Between the upper bearing and the hub of our wrist trainer, something has to pass the clamping force down the shaft and carry the rubber seal that keeps disinfectant out.

The shaft is 12 mm across. From the bearing's inner ring, 15.8 across, to the underside of the hub is 7 mm. For the first 2.5 mm above the bearing it passes through a fixed cover whose hole is 16 mm. Above that cover a bought V-ring, made for shafts of 13.5 to 15.5 mm, is stretched on and turns with it. One M5 screw clamps the stack with about 3 kN. Numbers: 600 a year.

A plain ring does both jobs. Its length is the 7 mm gap. I make it 15 mm outside: that lies within the V-ring's range, leaves 0.5 mm all round in the fixed cover's hole, and stays on the bearing's inner ring, clear of the outer one. The bore is 12.1, so it slides over the shaft by hand.

All edges have 0.3 mm chamfers, which also help the rubber on. The end faces that remain measure 36 mm², so 3 kN presses them with 83 MPa, easy for 303 stainless. Stainless also stands the wet cleaner that gets as far as the seal. The ring is turned from bar, parted off and faced, so that the ends are square and the clamped hub runs true.

The part in build123d (millimetres):

```python
"""Seal sleeve."""

from build123d import *

LEAD_IN = 0.3
SHAFT_D = 12
SLEEVE_D, SLEEVE_H = 15, 7  # the hub is clamped through it onto the upper inner ring
SPACER_PLAY = 0.1


def half_section(*points):
    """The section of a turned piece, from (radius, height) corners."""
    with BuildSketch(Plane.XZ) as sketch:
        Polygon(*points, align=None)
    return sketch.sketch


def sleeve_section(bore, outside, height, edge=LEAD_IN):
    a, b = bore / 2, outside / 2
    return half_section((a + edge, 0), (b - edge, 0), (b, edge), (b, height - edge), (b - edge, height), (a + edge, height), (a, height - edge), (a, edge))


with BuildPart() as sleeve:
    revolve(sleeve_section(SHAFT_D + SPACER_PLAY, SLEEVE_D, SLEEVE_H))

result = sleeve.part
```
